This latch closes the mouth of a tool hook, so that the tool's 8 mm bail cannot slip out when the rope goes slack. Take the pivot's axis as datum and measure along the mouth toward the hook's tip: the tip's inner edge lies 6 mm to the outside at 28 mm along and 2.5 mm at 38 mm, and is about 6 mm thick there. The pivot is a 2.5 mm rivet through bosses 11.4 mm wide overall, round one of which a return spring of 7.6 mm outside diameter is wound. The bail pushes the latch inward by up to 39°, against about 60 N mm at first and twice that at the end. It hangs over goods in damp air and must not rust; 4,000 a year.

The latch has to swing inward easily but stop dead against the tip when pushed outward. A channel does both: its two cheeks straddle the bosses and turn on the rivet, and its back lands on the inside of the tip.

It is laser-cut from 1 mm stainless 304 and bent twice, with an inside radius of one thickness. At 14 mm outside width, the 12 mm between the cheeks leaves 0.3 mm on each side of the bosses. The back is more than twice as wide as the tip, so it cannot slip past it sideways.

The back's outer face stands 5 mm from the pivot's axis, which leaves 0.2 mm round the spring, and it ends 31 mm along, where it meets the tip's edge. The cheeks are deepest around the 2.7 mm rivet holes and taper to 5 mm at the end, which leaves the hook's bowl free when the latch is open.

CAD program (build123d, mm):

```python
"""Load latch."""

import math
from build123d import *

LOW_LATCH = dict(pivot=(-10.5, -17.5), lean=183, opens=39, t=1, width=14, back=5, rivet=2.5, lug=(0.2, 2.8),
                 side=[(2.5, -1.5), (2, -4.5, 2), (-4.5, -4, 3), (0, 31, 1), (2.5, 31)],
                 wire=1, coil_r=3.3, wrap=1586, legs=(10, 10), start=0.9, coil_at=0.75, preload=35)


def polar(r, angle):
    return r * math.cos(math.radians(angle)), r * math.sin(math.radians(angle))


def outline(corners):
    """A face through corners (x, y) or (x, y, radius)."""
    with BuildSketch() as face:
        Polygon(*[c[:2] for c in corners], align=None)
        for x, y, r in (c for c in corners if len(c) == 3):
            fillet(face.vertices().sort_by_distance((x, y, 0))[0], r)
    return face.sketch


def path(start, heading, moves):
    """A line of straights (a length) and bends (radius, degrees to the left)."""
    at, way = Vector(start), Vector(polar(1, heading))
    with BuildLine() as line:
        for move in moves:
            edge = JernArc(at, way, *move) if isinstance(move, tuple) else Line(at, at + way * move)
            at, way = edge @ 1, edge % 1
    return line.wire()


def strip(start, heading, moves, t):
    """The edge view of a strip, t thick, that is bent along a path."""
    sides = [path(Vector(start) + Vector(polar(d, heading + 90)), heading,
                  [(m[0] - d * math.copysign(1, m[1]), m[1]) if isinstance(m, tuple) else m for m in moves]) for d in (t / 2, -t / 2)]
    ends = [Edge.make_line(sides[0] @ u, sides[1] @ u) for u in (0, 1)]
    return Face(Wire([*sides[0].edges(), *sides[1].edges(), *ends]))


def latch(t, width, back, rivet, side, **_):
    """A channel, bent at a radius of one thickness, whose cheeks straddle the hook."""
    with BuildPart() as channel:
        extrude(strip((back - t / 2, 0), 90, [width / 2 - 2 * t, (1.5 * t, 90), 30], t), amount=40, both=True)
        mirror(about=Plane.XZ)
        with BuildSketch(Plane.XZ):
            add(outline([(back + 1, side[0][1]), *side, (back + 1, side[-1][1])]))
            Circle(rivet / 2 + 0.1, mode=Mode.SUBTRACT)
        extrude(amount=width, both=True, mode=Mode.INTERSECT)
    return channel.part


result = latch(**LOW_LATCH)
```
